Inside a toy's forearm, this piece passes the push of a spring to a hollow soft dart and latches when the dart is pressed in. All places are along the bore, Z forward from the wrist. The bore is 8.4 mm wide and ends in a lip at Z 6.2; a fixed 4 mm guide pin runs through its middle. A slot 4 mm wide in the bore's lower wall begins at Z -4.5 and runs to the rear. The catch is a spring-loaded bar below the bore: its top lies 4.3 mm from the axis and its rear face at Z -19.4, and it can drop by 2.4 mm. The coil spring, 5.2 mm wide, sits at Z -29.3 and gives 1.5 N at rest and 4.4 N after 15 mm of travel. A rear stop stands at Z -28. The dart's tail is 6.2 mm outside. It runs dry, indoors. 100,000 a year.

Sliding without grease on a pin and in a bore calls for acetal, and the shape suits injection moulding. The body is a sleeve 8 mm wide and 18 mm long, from Z 6 to Z -12 at rest, so the rear stop ends its travel after 16 mm, just past the latch.

Only a short eye, 1.4 mm long and 4.24 mm wide, runs on the pin. Behind it a skirt takes the spring inside, which keeps the launcher short. In front, a socket 2.5 mm deep narrows to 6.0 mm and grips the dart's 6.2 mm tail lightly.

A lug 3.6 mm wide reaches 5.8 mm from the axis, so it overlaps the catch by 1.5 mm: 4.4 N on 5.4 mm² is 0.8 MPa. Dropping by 2.4 mm, the catch clears it. The lug's rear is a ramp that pushes the catch aside during loading. Its flat front face meets the end of the slot and stops the shot. The mould parts at that face.

CAD program (build123d, mm):

```python
"""Plunger. A sleeve that runs on the dart guide, behind the muzzle's lip."""

from build123d import *

WALL = 1.4
GUIDE_D = 4
PLUNGER_D = 8
PLUNGER_NOSE = 6
PLUNGER_L = 18
DART_SOCKET, DART_GRIP = 2.5, 0.2  # the plunger's nose squeezes the dart's tail by this
PLUNGER_SEAT = PLUNGER_NOSE - DART_SOCKET - WALL
LUG_Z, LUG_W, LUG_R = -4.5, 3.6, 5.8
DART_D = 6.2

r, tail, eye, socket = PLUNGER_D / 2, PLUNGER_NOSE - PLUNGER_L, GUIDE_D / 2 + 0.12, DART_D / 2
with BuildPart() as plunger:
    with BuildSketch(Plane.XZ):
        Polygon((eye, PLUNGER_SEAT), (r - 1.25, PLUNGER_SEAT), (r - 1.05, tail), (r - 0.1, tail), (r, LUG_Z), (r - 0.1, PLUNGER_NOSE), (socket + 0.1, PLUNGER_NOSE),
                (socket - DART_GRIP / 2, PLUNGER_NOSE - DART_SOCKET), (eye, PLUNGER_NOSE - DART_SOCKET), align=None)
    revolve(axis=Axis.Z)
    with BuildSketch(Plane.YZ):
        Polygon((-LUG_R, LUG_Z), (-LUG_R + 0.05, LUG_Z - 0.6), (0.7 - r, LUG_Z - 4.8), (0.7 - r, LUG_Z), align=None)  # its ramp pushes the catch aside
    extrude(amount=LUG_W / 2, both=True)

result = plunger.part
```
